- Connects the oil case of a vacuum pump to the customer's exhaust line.
- Upper end: KF40 flange facing up, 24 mm above the case's top. It is 55 mm across, with a recess 41.2 mm wide and 2.5 mm deep, a 3 mm rim and a back sloped at 15° for the clamp.
- Lower end: the aluminium case has an M36 × 1.5 thread through a 16 mm boss. Round it is a recess 42 mm across and 1.9 mm deep, with an O-ring of 2.5 mm cord.
- Without a line, a vent cap sits on the flange. Two M4 screw points grip under the rim, 44.5 mm apart and 17.5 mm above the case.
- Flow is up to 16.7 l/s of air, oil mist and water vapour. Pressure inside can reach 0.35 bar.
- It must come out for service, though nothing may stick out into the clamp's way.
- Yearly need: 1,000.

Every working surface here is round about one axis, so the port is turned from bar. Stainless 303 cuts well and keeps the flange's sealing face free of rust in wet exhaust gas, with no coating.

The M36 thread limits the bore. At 29 mm, 2.35 mm of wall remains in the relief groove above the thread. Gas moves at 16.7 l/s / 661 mm² = 25 m/s. Pressure lifts the port with only 0.035 × π/4 × 42² = 48 N, or 48 / 231 = 0.2 N/mm² in the thin place.

A 58 mm collar covers the O-ring's recess and rests on 8 mm of metal all round. This sets the squeeze at 0.6 mm, or 24%. The relief groove lets the collar come right down.

Above it the body narrows to a 44.5 mm neck, straight for 6.6 mm below the flange, where the clamp and the cap's screws need it. Two 4 mm holes in the neck take a hook spanner in place of a hexagon. They leave about 2.5 mm of wall, so they don't break into the gas passage.

The model, in FreeCAD:

```python
"""Exhaust port."""

from math import radians, tan
import FreeCAD as App
import Part
from FreeCAD import Vector

KF_D, KF_RECESS, KF_DEPTH, KF_RIM, KF_TUBE = 55, 41.2, 2.5, 3, 44.5  # KF40 flange under the cap
PORT_H, PORT_THREAD, PORT_L, PORT_BORE = 24, 36, 15, 29
POINT = tan(radians(20))  # slope of a drill's point


def turned(profile):
    """A closed (radius, z) profile, revolved."""
    points = [Vector(r, 0, z) for r, z in profile]
    face = Part.Face(Part.makePolygon(points + points[:1]))
    return face.revolve(Vector(0, 0, 0), Vector(0, 0, 1), 360)


def drill(place, way, d, depth):
    """A drilled hole with its point; the tool starts 1 mm outside the surface."""
    hole = Part.makeCylinder(d / 2, depth + 1, place - way, way)
    point = Part.makeCone(d / 2, 0, d / 2 * POINT, place + way * depth, way)
    return hole.fuse(point)


KF_BACK = PORT_H - KF_RIM - (KF_D - KF_TUBE) / 2 * tan(radians(15))
PORT_RELIEF = PORT_THREAD - 2.3
PORT_SHANK = [(PORT_THREAD / 2 - 1.2, -PORT_L), (PORT_THREAD / 2, 1.2 - PORT_L), (PORT_THREAD / 2, -3), (PORT_RELIEF / 2, -3), (PORT_RELIEF / 2, 0), (29, 0)]
PORT_NECK = [(29, 4), (26, 7), (26, 9), (KF_TUBE / 2, 13), (KF_TUBE / 2, KF_BACK), (KF_D / 2, PORT_H - KF_RIM), (KF_D / 2, PORT_H)]
PORT_INSIDE = [(KF_RECESS / 2, PORT_H), (KF_RECESS / 2, PORT_H - KF_DEPTH), (PORT_BORE / 2, PORT_H - KF_DEPTH), (PORT_BORE / 2, -PORT_L)]

port = turned(PORT_SHANK + PORT_NECK + PORT_INSIDE)

# hook spanner
for side in (1, -1):
    port = port.cut(drill(Vector(0, side * KF_TUBE / 2, 16), Vector(0, -side, 0), 4, 4.5))

result = port
Part.show(result)
```
